- Holds one of the two plain bearings on which the head of a glass lifter tilts.
- Datum: the lifter's middle plane, measured outward along the pivot's axis.
- Mast leg: a steel tube with 3 mm walls, 30 mm wide and 80 deep, from 80 to 110 mm. It can be drilled through on its centre line.
- Bearing: oil-soaked bronze bush, 38 mm outside, pressed in from the inner side. Its flange rests at 78, and its body reaches 26 mm further.
- A cam turns outside the leg, from 120 mm on.
- Load: about 15 kN across the axis, at slow, rare movement.
- Both bearings must end up in line.
- Outdoors; 300 a year.

Pressed straight into the leg, the bush would touch only the inner 3 mm wall and hang free behind it. A solid boss through the leg supports its whole length and brings the 15 kN into both walls.

I turn it from bright S355 bar and weld it in. It is 49.6 mm round and goes into a 50 mm hole, which leaves 15 mm of the leg's depth on each side. Round the 38 mm seat the wall is 5.8 mm.

The length is 36 mm, from 78 to 114. It stands 2 mm out of the leg on the inside, where its face carries the bush's flange, and 4 mm on the outside, which gives room for a weld and still clears the cam.

Welding shifts and shrinks the boss, so the seats are bored true to one common hole afterwards. A chamfer 1 mm deep leads the bush in.

A bore turned to the final 38 mm would leave nothing to cut after welding. So I turn the boss with a 35 mm bore, which leaves 1.5 mm all round, and the model shows it in that state. It gets its 38 mm and the chamfer only after welding.

The model, in CadQuery:

```python
"""Leg boss, as turned for welding. Its inner end, 78 mm from the lifter's middle plane, lies on z = 0; z runs outward."""

import cadquery as cq

WELD_GAP = 0.4  # a welded boss has this much play in its hole
SLEEVE_D = 50
BUSH_OD = 38
BORE_STOCK = 1.5  # left all round; the seat is bored to BUSH_OD and chamfered after welding
LEG_BOSS_L = 36


def half_section(profile):
    """The section through the axis z of a round piece, from its (diameter, z) corners."""
    return cq.Workplane("XZ").polyline([(d / 2, z) for d, z in profile]).close()


TURNED_BORE = BUSH_OD - 2 * BORE_STOCK
LEG_BOSS_PROFILE = [(SLEEVE_D - WELD_GAP - 1, 0), (SLEEVE_D - WELD_GAP, 0.5), (SLEEVE_D - WELD_GAP, LEG_BOSS_L)]

result = half_section(LEG_BOSS_PROFILE + [(TURNED_BORE, LEG_BOSS_L), (TURNED_BORE, 0)]).revolve(
    360, (0, 0, 0), (0, 1, 0)
)
```
